- The bumper of a cleaning robot is a 3 mm ABS moulding, drawn straight forward off its core. Its right flank ends in a thin raw edge round the wheel and the brushes. This piece gives that edge depth.
- Datum: centreline x, drive axle y (forward negative), floor z.
- The edge: up from z 28 at y -161, round a 26 mm corner at (-158, 87), level to (-68, 88), on an arc through (-50, 120) to (-7, 139), then up at y -7.
- The flank's inner face runs from x -249 at y -161 to x -251 at y -7.
- Inboard, the wheel and the side cover reach x -231. The bumper can shift 1.3 mm sideways.
- A brush roller with its end cover, up to z 85, is drawn out through the opening, which must stay clear.
- It takes knocks and splashes. 2,500 a year.

A lip turned inward on the bumper itself would lock it on its core, so the lip is a piece of its own, bonded on inside. ABS on ABS bonds well and takes the same colour.

The section is an L. One leg turns inward from the bumper's inner face to x -236, a depth of 13 to 15 mm, so that the edge looks and feels like a thick wall. It stops 5 mm short of wheel and side cover, which still leaves nearly 4 when the bumper shifts sideways.

The other leg is the lap for the adhesive. It is 9 mm wide from the edge (up to 13 on the arc), 2.5 mm thick, and stands 0.05 mm off the bumper's inner face.

The inward leg is about 3 mm thick at its root and 2.4 at its tip; on the arc these grow to as much as 4.3 and 3.4. It follows the cut edge to 0.1 mm, with 0.3 to 0.5 mm of draft over its depth. The draft leans away from the opening, so the roller's way out stays clear. Along the run, a 1.2 mm radius joins the legs inside, where a knock on the lip bends it.

CAD program (FreeCAD, mm):

```python
"""Right bumper return."""

import math
import FreeCAD as App
import Part
from FreeCAD import Vector

WALL, DRAFT = 3, 1                  # covers
BUMPER_Y = -255
BUMPER_HALF = 254
BUMPER_BACK = -7
BUMPER_LOW = 28
BUMPER_RETURN_X = 236


def spot(axis, u, v, w):
    """The point at (u, v) across the axis and w along it; u, v are (y, z) or (x, y)."""
    return Vector(w, u, v) if axis == "x" else Vector(u, v, w)


def outline(axis, points, w):
    """A closed wire across the axis. A third figure rounds a corner; "arc" marks the middle of an arc."""
    at = [spot(axis, p[0], p[1], w) for p in points]
    marks = [p[2] if len(p) > 2 else 0 for p in points]
    ends = []
    for k, (p, r) in enumerate(zip(at, marks)):
        if r and r != "arc":
            a, b = (at[k - 1] - p).normalize(), (at[(k + 1) % len(at)] - p).normalize()
            half = math.acos(a.dot(b)) / 2
            ends.append((p + a * (r / math.tan(half)), p + (a + b).normalize() * (r / math.sin(half) - r), p + b * (r / math.tan(half))))
        else:
            ends.append((p, None, p))
    edges = []
    for k, (first, middle, last) in enumerate(ends):
        after = (k + 1) % len(at)
        if middle is not None:
            edges.append(Part.Arc(first, middle, last).toShape())
        if marks[after] == "arc":
            edges.append(Part.Arc(last, at[after], ends[(after + 1) % len(at)][0]).toShape())
        elif marks[k] != "arc" and (ends[after][0] - last).Length > 1e-5:
            edges.append(Part.LineSegment(last, ends[after][0]).toShape())
    return Part.Wire(edges)


def rect(u0, u1, v0, v1):
    return [(u0, v0), (u1, v0), (u1, v1), (u0, v1)]


def both(points):
    """A half outline with u >= 0, completed by its mirror image."""
    return [*points, *((-p[0], *p[1:]) for p in reversed(points) if p[0])]


def prism(axis, points, start, end):
    return Part.Face(outline(axis, points, start)).extrude(spot(axis, 0, 0, end - start))


def flare(axis, *levels):
    """A ruled body through (outline, place along the axis) pairs."""
    return Part.makeLoft([outline(axis, points, w) for points, w in levels], True, True)


def tan(degrees):
    return math.tan(math.radians(degrees))


def bumper_plan(t):
    return both([(BUMPER_HALF - 3 - t, BUMPER_Y + t, 42 - t), (BUMPER_HALF + 0.2 - t, 10)])


def bumper_body(t):
    hull = prism("z", bumper_plan(t), 20, 250)
    shoulder = flare("z", (bumper_plan(t - 8), 10), (bumper_plan(t - 8), 216 - 0.4 * t), (bumper_plan(t + 9), 238.5 - t))
    return hull.common(shoulder.rotated(Vector(0, BUMPER_Y, 0), Vector(1, 0, 0), 0.55))


def bumper_profile(t):
    """The bumper seen along x: cut away for the wheel and the brush deck."""
    return [(-270, BUMPER_LOW - 2 * t), (-161 - t, BUMPER_LOW - 2 * t), (-158 - t, 87 + t, 26 + t), (-68 - t, 88 + t), (-50 - t, 120 + t, "arc"), (BUMPER_BACK - t, 139 + t),
            (BUMPER_BACK - t, 260), (-270, 260)]


def wall(near, far):
    return flare("x", (bumper_profile(far), BUMPER_RETURN_X), (bumper_profile(near), BUMPER_HALF))


def make_left_bumper_return():
    """The turned-in edge round the wheel and the brush deck would lock the bumper on its core; it is bonded on"""
    d = (BUMPER_HALF - BUMPER_RETURN_X) * tan(DRAFT)
    block = flare("x", (rect(-200, 10, BUMPER_LOW, 226), BUMPER_HALF),
                  (rect(-200 + d, 10 - d, BUMPER_LOW + d, 226 - d), BUMPER_RETURN_X))
    edge = wall(0, 0.4).common(bumper_body(WALL + 0.05)).common(block)

    hollow = wall(3.2, 2.8).common(bumper_body(WALL + 2.5)).Solids[0]
    corners = [e for e in hollow.Edges
               if e.CenterOfMass.x > BUMPER_RETURN_X + 9 and e.CenterOfMass.y > -170 and e.CenterOfMass.z < 220]
    hollow = hollow.makeFillet(1.2, corners)
    return edge.cut(hollow).cut(prism("x", bumper_profile(9), 230, 260))


shape = make_left_bumper_return()

result = shape.mirror(Vector(0, 0, 0), Vector(1, 0, 0))
Part.show(result)
```
